On the side of a welding robot's elbow, hoses have to be held clear of the cover plate. Design the stay they are tied to.

It sits on the cover plate, a flat 3 mm steel sheet, and is fixed by two M5 screws with 9.5 mm button heads, 14 mm apart. They go through the plate and a 2 mm high spacer ring under it at each screw into the elbow. Take the plate's outer face and the screw nearer the hoses as datum. The hoses have to be tied somewhere between 20 and 35 mm from that screw, on the line through both screws. They are held with cable ties at two heights, about 35 and 70 mm off the face. The ties are up to 5 mm wide.

A snagged hose can pull with 100 N at the upper tie, along the line of the screws. Spatter and grinding dust are normal. One per robot, 300 a year.

One strip with one bend does this: a foot under the two screws and a leg that stands square to the face. It is 22 mm wide and 5 mm thick, laser-cut from S355, bent with a 7.5 mm inside radius and powder coated.

The leg's inner face lies 23.5 mm from the nearer screw. That screw's head keeps about 11 mm of flat foot before the bend begins, so it sits flat and a key reaches it. Two 6 mm holes in the leg, 34.5 and 69.5 mm above the face, take the ties and stop them sliding.

The weakest section is the foot at the nearer screw hole, where 16.5 mm of width is left. The pull gives 100 × 67 / (16.5 × 5² / 6) = about 100 MPa, under a third of the yield strength. The free corners are rounded to 4 mm.

The part in FreeCAD (millimetres):

```python
"""Hose stay. The foot lies on the face, z = 0; the bend begins at x = 0, 16 mm from the nearer screw."""

import FreeCAD as App
import Part
from FreeCAD import Vector

CLEAR = {3: 3.4, 4: 4.5, 5: 5.5, 6: 6.6, 8: 9, 10: 11, 12: 13.5}


class Bent:
    """A bracket with one bend: the foot lies before x = 0, the leg beyond the bend; holes are (x, y, d)."""

    def __init__(self, t, width, foot, leg, angle, foot_holes, leg_holes):
        self.t = t
        self.width = width
        self.foot = foot
        self.leg = leg
        self.angle = angle
        self.foot_holes = foot_holes
        self.leg_holes = leg_holes


BEND_R = 1.5  # inside, in thicknesses
TIE_T = 5
ELBOW_STAY = Bent(TIE_T, 22, 38, 68, 90, [(x, 0, CLEAR[5]) for x in (-30, -16)], [(x, 0, 6) for x in (22, 57)])


def pierced(size, end, holes):
    """A flat sheet from x = 0 to x = end, rounded at its end corners, with round holes."""
    sheet = Part.makeBox(abs(end), size.width, size.t, Vector(min(0, end), -size.width / 2, 0))
    corners = [e for e in sheet.Edges
               if abs(e.CenterOfMass.x - end) < 1e-6 and abs(e.CenterOfMass.z - size.t / 2) < 1e-6]
    sheet = sheet.makeFillet(4, corners)
    for x, y, d in holes:
        sheet = sheet.cut(Part.makeCylinder(d / 2, size.t + 2, Vector(x, y, -1)))
    return sheet


size = ELBOW_STAY

foot = pierced(size, -size.foot, size.foot_holes)
leg = pierced(size, size.leg, size.leg_holes)

hinge = Vector(0, 0, (1 + BEND_R) * size.t)
hinge_dir = Vector(0, -1, 0)

w = size.width / 2
section = Part.Face(Part.makePolygon([
    Vector(0, -w, 0),
    Vector(0, w, 0),
    Vector(0, w, size.t),
    Vector(0, -w, size.t),
    Vector(0, -w, 0),
]))
bend = section.revolve(hinge, hinge_dir, size.angle)
leg = leg.rotated(hinge, hinge_dir, size.angle)

result = foot.multiFuse([bend, leg]).removeSplitter()
Part.show(result)
```
